- Turns half a turn of a key into 6 mm of travel of a lock bolt.
- Datum: the lock plug's axis, at the shoulder where its drive begins.
- Plug: 5 mm square, 4 mm long, tapering 2° a side.
- The bolt's axis crosses the plug's axis at right angles, 12.6 mm from the shoulder. Its 12 mm head has a groove 5.2 mm wide, down to a 5 mm neck.
- It goes in on the plug, through a panel hole with flats 13.7 mm apart.
- Worst load: a key forced with 1 Nm while the bolt is blocked, 34° after leaving the drawn end of its travel. That puts 600 N across the bolt's groove.
- Greased, inside a sealed case.
- Quantity: 20,000 a year.

A travel of 6 mm in half a turn means a pin 3 mm off the axis. Pin, disc and square socket come out of one zinc die casting with no machining, since draft suits all three.

The pin is 5 mm thick, 0.2 mm less than the groove. It is 3.6 mm long and stops 0.5 mm short of the bolt's neck. Under 600 N at a 2.2 mm lever its root sees 600 × 2.2 / 12.3 = 107 MPa, and a 0.3 mm fillet eases the corner.

The disc is 12.4 mm across: enough to carry the pin, whose edge lies 5.5 mm from the axis, and still able to pass the 13.7 mm flats.

The socket has the plug's own 2° taper, and its mouth is 5.025 ± 0.025 mm, so it is never smaller than the plug's 5 mm. A mouth of 4.95 mm wedges on the square 0.025 / tan 2° = 0.7 mm short of the plug's shoulder. That is more than the pin's 0.5 mm to the bolt's neck and the disc's 0.6 mm to the bolt's head, so the bolt jams. Forcing it home would stretch the socket by some 0.7%, and cast zinc yields at about 0.3%. With the larger mouth the disc reaches the shoulder, but doesn't wedge: grease in the socket must hold it on while the lock goes in, with the plug kept level. After that the bolt's head lets it slip back by 0.6 mm at most, which adds 2 × 0.6 × tan 2° = 0.042 mm of clearance. The play is thus at most 0.092 / 5 = 0.018 rad, or 1°, either way. The socket is 4.2 mm deep, so the plug's end does not bottom.

The model, in CadQuery:

```python
"""Eccentric."""

import cadquery as cq

DRIVE, DRIVE_L, THROW, PIN_D, PIN_L, CRANK_D, CRANK_T = 5, 4, 3, 5, 3.6, 12.4, 6

pin = cq.Solid.makeCone(PIN_D / 2, PIN_D / 2 - 0.07, PIN_L, pnt=cq.Vector(THROW, 0, CRANK_T))
# The mouth is 5.00 to 5.05, so that the disc reaches the plug's shoulder
socket = cq.Workplane("XY").rect(DRIVE + 0.025, DRIVE + 0.025).extrude(DRIVE_L + 0.2, taper=2)

crank = (
    cq.Workplane(obj=cq.Solid.makeCone(CRANK_D / 2, CRANK_D / 2 - 0.15, CRANK_T))
    .union(cq.Workplane(obj=pin))
    .edges(cq.selectors.NearestToPointSelector((THROW, 0, CRANK_T)))
    .fillet(0.3)
    .faces(">Z")
    .edges()
    .chamfer(0.5)
    .cut(socket)
)

result = crank
```
